- Output shaft and last gear of a servo. Heights are from its lower end.
- Horn: 25-tooth spline, 5.9 mm across, tip at 17.4 mm, M3 screw; the housing ends at 13.5 mm.
- Two ball bearings, 6 x 10 x 2.5 mm: one from 0 to 2.5 mm round a fixed spigot, one from 9.6 to 12.1 mm in the housing. The shaft must lift out by hand.
- Pinion: 11 teeth, module 0.5, 25 degrees, shift +0.25, at 11.0 mm centres. Above 6.7 mm a wheel limits the radius to 3.4 mm on that side.
- Sensor key from below: blade 2.9 x 1.4 mm, with crush ribs 1.58 mm across, 0.5 mm off centre, up to 4.5 mm.
- A 2 mm stop pin, 6 mm long, stands 6 mm from the axis, up to 8.9 mm. At mid-travel it is opposite the pinion; the shaft turns 95 degrees each way from there.
- Housing radius 8.8 mm.
- 1.57 N m, plus 157 N sideways at mid-spline. 30,000 a year.

Gear and shaft are one piece of brass C360, so no joint has to carry 1.57 N m. It is turned from both ends, then hobbed; the spline's 90 degree grooves are milled.

The centres ask for 33 teeth, shifted -0.25. The tips are 17.25 mm across and just clear the housing. The face is 4.8 mm.

The lower bearing's outer ring is pressed into a recess in the hub, which is 12 mm across and leaves 1 mm of wall. The upper journal is 5.99 mm and slides in its ring, so the shaft lifts out.

The shaft's weakest section is the 5.1 mm neck below the spline, where the M3 thread ends. Torsion there is 1570 / 22.9 = 69 MPa and bending 157 x 3.0 / 11.5 = 41 MPa, together about 125 MPa against a yield of 310.

The tooth roots are loaded harder. The torque is 1570 / 8.25 = 190 N at the teeth, and while one tooth carries it alone it acts at most 0.65 mm above a root 1.0 mm thick: 6 x 190 x 0.65 / (4.8 x 1.0 x 1.0) = 154 MPa, about 250 with the notch, still under 310.

The key's slot lies 0.5 mm off centre and ends 0.5 mm beyond the blade. The stop pin is pressed 3.4 mm deep, as far as the bearing recess below allows.

The model, in CadQuery:

```python
"""Output gear."""

from math import acos, cos, pi, radians, sin, tan
import cadquery as cq

DECK_Z = 27.4


class Gear:
    def __init__(self, module, teeth, shift, backlash=0.02, pressure_angle=20):
        self.module = module
        self.teeth = teeth
        self.shift = shift
        self.backlash = backlash
        self.pressure_angle = pressure_angle

    @property
    def pitch_r(self):
        return self.module * self.teeth / 2

    @property
    def tip_r(self):
        return self.pitch_r + self.module * (1 + self.shift)

    @property
    def root_r(self):
        return self.tip_r - 2.25 * self.module


WHEEL_4 = Gear(0.5, 33, -0.25, 0.03, 25)
END_PLAY = 0.1
GEAR_GAP = 0.4
LEAD_IN = 0.3
SMALL_LEAD_IN = 0.2
FACE_1 = 1
FACE_2 = 1.2
FACE_4 = 4.8
BUSH_PROUD = 0.2
GEAR_1_Z = DECK_Z + BUSH_PROUD + END_PLAY
WHEEL_2_Z = GEAR_1_Z + FACE_1 + GEAR_GAP
GEAR_3_Z = WHEEL_2_Z + FACE_2 + GEAR_GAP
WHEEL_4_Z = GEAR_3_Z + END_PLAY
SPLINE_TEETH, SPLINE_D, SPLINE_ROOT_D = 25, 5.9, 5.3  # 25T servo horn spline
SPLINE_TOP, SPLINE_L, SPLINE_R, SPLINE_SINK_D = 46.7, 4, 0.7, 4.2
HORN_THREAD, HORN_PITCH, HORN_DEPTH, HORN_DRILL_DEPTH = 3, 0.5, 5, 6.5  # M3 horn screw
BEARING_BORE, BEARING_D, BEARING_W = 6, 10, 2.5  # MR106
HUB_PRESS = 0.01
JOURNAL_PLAY = 0.01
OUTPUT_Z = 29.3
UPPER_BEARING_Z = 38.9
OUTPUT_FLOAT = 0.15
SEAT_TOP, JOURNAL_Z = UPPER_BEARING_Z + BEARING_W, UPPER_BEARING_Z - OUTPUT_FLOAT
HUB_D = 12
SHOULDER_D = 6.6
NECK_D = 5.1
RELIEF_D = 8.8
RELIEF_H = 0.3
SLOT_W, SLOT_L, SLOT_DEPTH, SLOT_Y = 1.5, 4, 2.2, 0.5  # off centre, so that it takes the potentiometer key one way round only
STOP_R = 6
STOP_D = 2
STOP_DEPTH = 3.4
SLOT_Z = OUTPUT_Z + BEARING_W + RELIEF_H


def turned(points):
    """Half the section of a round piece, from (radius, height) corners."""
    return cq.Workplane("XZ").polyline(points).close()


def tooth_gaps(gear, z, height):
    """The gaps between involute teeth; a tooth points along +x."""
    angle = radians(gear.pressure_angle)
    base_r, outer_r = gear.pitch_r * cos(angle), gear.tip_r + 0.1 * gear.module
    thickness = gear.module * (pi / 2 + 2 * gear.shift * tan(angle)) - gear.backlash

    def flank_point(r):
        roll = acos(min(base_r / r, 1))
        half_gap = pi / gear.teeth - thickness / (2 * gear.pitch_r) - (tan(angle) - angle) + (tan(roll) - roll)
        return r * cos(half_gap), r * sin(half_gap)

    start_r = gear.root_r + 0.25 * gear.module
    flank = [flank_point(start_r + (outer_r - start_r) * k / 5) for k in range(6)]
    other = [(x, -y) for x, y in flank]
    gap = (
        cq.Workplane("XY", origin=(0, 0, z))
        .spline(flank)
        .lineTo(outer_r + gear.module, 0)
        .lineTo(*other[-1])
        .spline(other[::-1])
        .threePointArc((gear.root_r, 0), flank[0])
        .close()
        .extrude(height)
        .val()
    )
    return (
        cq.Workplane("XY")
        .polarArray(0, 180 / gear.teeth, 360, gear.teeth)
        .eachpoint(lambda loc: gap.moved(loc))
    )


teeth_z, seat_z, top = WHEEL_4_Z - OUTPUT_Z, JOURNAL_Z - OUTPUT_Z, SPLINE_TOP - OUTPUT_Z
vee = 1.1 * (SPLINE_D - SPLINE_ROOT_D) / 2
groove = (
    cq.Workplane("XY", origin=(0, 0, top))
    .polyline([(0, 0), (vee, -vee), (vee, vee)])
    .close()
    .extrude(-SPLINE_L)
    .val()
)
grooves = (
    cq.Workplane("XY")
    .polarArray(SPLINE_ROOT_D / 2, 0, 360, SPLINE_TEETH)  # 90 degree vees
    .eachpoint(lambda loc: groove.moved(loc))
)
gear = (
    cq.Workplane("XY", origin=(0, 0, top))
    .circle(SPLINE_D / 2)
    .extrude(-SPLINE_L)
    .edges(">Z")
    .fillet(SPLINE_R)
    .cut(grooves)
)

# hub, wheel, shoulder, journal and neck
seat_r, seat_top = (BEARING_BORE - JOURNAL_PLAY) / 2, SEAT_TOP - OUTPUT_Z
body = turned([
    (0, 0), (HUB_D / 2, 0), (HUB_D / 2, teeth_z), (WHEEL_4.tip_r, teeth_z), (WHEEL_4.tip_r, teeth_z + FACE_4),
    (SHOULDER_D / 2, teeth_z + FACE_4), (SHOULDER_D / 2, seat_z), (seat_r, seat_z), (seat_r, seat_top - LEAD_IN),
    (seat_r - LEAD_IN, seat_top), (NECK_D / 2, seat_top), (NECK_D / 2, top - SPLINE_L), (0, top - SPLINE_L),
]).revolve(360, (0, 0, 0), (0, 1, 0))
gear = gear.union(body).cut(tooth_gaps(WHEEL_4, teeth_z, FACE_4))
gear = (
    gear.faces(">Z")
    .workplane(origin=(0, 0, top))
    .cskHole(HORN_THREAD, SPLINE_SINK_D, 90, HORN_DEPTH)
    .faces(">Z")
    .workplane(origin=(0, 0, top))
    .hole(HORN_THREAD - HORN_PITCH, HORN_DRILL_DEPTH)
)

# seat of the lower bearing, the key's slot and the stop pin's hole
bore_r, mouth_r = (BEARING_D - HUB_PRESS) / 2, BEARING_D / 2 + SMALL_LEAD_IN
slot_z = SLOT_Z - OUTPUT_Z
bore = turned([
    (0, 0), (mouth_r, 0), (bore_r, mouth_r - bore_r), (bore_r, BEARING_W),
    (RELIEF_D / 2, BEARING_W), (RELIEF_D / 2, slot_z), (0, slot_z),
]).revolve(360, (0, 0, 0), (0, 1, 0))
slot = cq.Workplane("XY", origin=(0, SLOT_Y, slot_z)).slot2D(SLOT_L, SLOT_W).extrude(SLOT_DEPTH)
stop_hole = (
    cq.Workplane("XY", origin=(STOP_R, 0, teeth_z + FACE_4))
    .circle(STOP_D / 2)
    .extrude(-STOP_DEPTH)
)
gear = (
    gear.cut(bore)
    .cut(slot)
    .edges(cq.selectors.BoxSelector(
        (-SLOT_L / 2 - 1, SLOT_Y - SLOT_W / 2 - 1, slot_z - 0.1),
        (SLOT_L / 2 + 1, SLOT_Y + SLOT_W / 2 + 1, slot_z + 0.1),
        boundingbox=True,
    ))
    .chamfer(LEAD_IN)
    .cut(stop_hole)
)

result = gear
```
